On top of a felling head, two hoses arrive from the crane and turn down through the top plate; a third comes up through it from the head's valve block and leaves to the left, for the accumulating arms' cylinder. The rim guards these fittings from branches at the back and both sides, and carries their bulkheads. With the rotator's axis as datum and y forward, the ways through the plate lie at (±30, −201) and (−141, −170). The bulkhead elbows reach 35 mm from the centre of their way to the wall's inner face, and their axes lie 32 mm above the plate. The first two have M26 × 1.5 tails pointing backward; the third has M18 × 1.5 and points left.

The rotator's flange, 210 mm in diameter, must stay free, and the front must stay open. Hoses tug at the fittings all day, in rain and snow. Forty a year.

The elbows fix where the walls stand: inner faces at y −236 and x −176. The right wall mirrors the left, giving a U that is 364 mm wide outside and clear of the rotator's flange.

One laser-cut strip of 6 mm S355 with two 90° bends does the job. The bends replace two corner welds and leave no sharp corner to catch branches; their inside radius is 14 mm. The wall is 62 mm high, which puts the fittings' axes about halfway up and gives the 36 mm nuts of the larger ones a full seat.

Holes of 27 and 19 mm give the M26 and M18 tails 1 mm of clearance. They are cut in the flat, where all three can be reached in one set-up. The sides end at y −45, with their upper front corners rounded to 40 mm so that a hose sliding over them is not cut. The lower edge is straight for welding to the plate.

CAD program (OpenSCAD, mm):

```openscad
// Rim. Here x points right, y up and z backward; the origin lies on the top plate, in the middle of the back wall's
// inner face, 236 behind the rotator's axis.

$fn = 96;

TILT_Z = 811;
TOP_Z = TILT_Z + 1235;
RIM_HALF = 182;
RIM_Y = -242;
RIM_FRONT = -45;
RIM_H = 62;
RIM_T = 6;
BEND_R = 14;  // inside radius of all 6 mm plate
INLETS = [-30, 30];
FEED_Z = TOP_Z + 32;
LOOP_Y = -170;

INLET_D = 27;
LOOP_D = 19;
CORNER_R = 40;
eps = 1;

half = RIM_HALF - RIM_T - BEND_R;
reach = RIM_FRONT - RIM_Y - RIM_T - BEND_R;
feed = FEED_Z - TOP_Z;
front = RIM_Y + RIM_T - RIM_FRONT;
loop = RIM_Y + RIM_T - LOOP_Y;

// The area between the bend axes, open-ended beyond the front of the rim.
module bend_core() {
    translate([-half, -BEND_R - reach - eps])
        square([2 * half, reach + eps]);
}

// The bent plate seen from above: back wall, two bends and two sides.
module bent_plate() {
    difference() {
        offset(r = BEND_R + RIM_T) bend_core();
        offset(r = BEND_R) bend_core();
    }
}

// The side view, y across and z up, with the upper front corner rounded.
module side_outline() {
    polygon([
        [0, RIM_T + eps],
        [0, front],
        for (a = [270 : 360 / $fn : 360])
            [RIM_H - CORNER_R + CORNER_R * cos(a), front + CORNER_R + CORNER_R * sin(a)],
        [RIM_H, RIM_T + eps]
    ]);
}

module rim() {
    difference() {
        intersection() {
            translate([0, RIM_H + eps, 0])
                rotate([90, 0, 0])
                    linear_extrude(height = RIM_H + 2 * eps)
                        bent_plate();
            rotate([90, 0, 90])
                linear_extrude(height = 2 * (RIM_HALF + eps), center = true)
                    side_outline();
        }

        // inlets in the back wall
        for (x = INLETS)
            translate([x, feed, -eps])
                cylinder(d = INLET_D, h = RIM_T + 2 * eps);

        // loop hole in the left side
        translate([-RIM_HALF - eps, feed, loop])
            rotate([0, 90, 0])
                cylinder(d = LOOP_D, h = RIM_T + 2 * eps);
    }
}

rim();
```
